This is the face that carries the racks: 3000 kg on a robot that drives beneath them.

Origin: the robot's middle, at floor level. Lowered, the top face is at 352 mm. Four lift heads carry the plate, each a flat pad of 168 x 76 mm centred at ±214 lengthwise and ±270 across. Laser scanners at two corners reach up to 318, and the rim of the body's upper tier, 1030 x 650 mm, up to 327. The bumper's outline is 1200 x 828 mm, and the plate must stay inside it. Racks need at least 1000 x 700 mm of flat face, and some bear only along the two short ends.

Steel tubes and cleats are welded underneath. For service the whole plate is hoisted off with four M10 eye bolts, but nothing may stand above the top face or break it. 150 a year, indoors.

The worst rack rests on the two ends only. Half the load, 14.7 kN, then acts 277 mm beyond the lift heads. Across 770 mm of 18 mm plate that gives 4.1 kN m and 98 MPa, without help from the tubes. S355 has ample strength, and 18 mm leaves 16 mm above the scanners and 7 mm above the tier's rim, so the plate can't grow much thicker downward.

At 1150 x 770 mm the plate exceeds what the racks need and stays inside the bumper. The corners have a 40 mm radius. It is laser-cut from levelled plate. Welding the tubes on one side pulls it hollow, so it is pressed flat afterwards, within 1.5 mm.

The eye bolts go into the short ends, 270 mm either side of the middle, which keeps the top unbroken. Their M10 threads sit at half thickness, with 4 mm of steel above and below, and are 20 mm deep.

The model, in CadQuery:

```python
"""Lift plate. Cut from levelled plate, and pressed flat within 1.5 mm once its tubes are welded on.

The origin is the middle of its underside, which is 334 mm above the floor when the plate is lowered.
"""

import cadquery as cq

PLATE_L, PLATE_W, PLATE_T, PLATE_R = 1150, 770, 18, 40
EYE_Y, EYE_THREAD = 270, 20  # M10 threads for swivel eye bolts, in the plate's two ends
EYE_M, PITCH = 10, 1.5

core = EYE_M - PITCH
core_depth = EYE_THREAD + 3 * PITCH

plate = (
    cq.Workplane("XY")
    .box(PLATE_L, PLATE_W, PLATE_T, centered=(True, True, False))
    .edges("|Z")
    .fillet(PLATE_R)
)

eye_holes = (
    cq.Workplane("XY", origin=(PLATE_L / 2, EYE_Y, PLATE_T / 2))
    .polyline(
        [
            (0, 0),
            (0, EYE_M / 2),
            (-EYE_THREAD, EYE_M / 2),
            (-EYE_THREAD, core / 2),
            (-core_depth, core / 2),
            (-core_depth - 0.3 * core, 0),
        ]
    )
    .close()
    .revolve(360, (0, 0), (1, 0))
    .mirror("XZ", union=True)
    .mirror("YZ", union=True)
)

result = plate.cut(eye_holes)
```
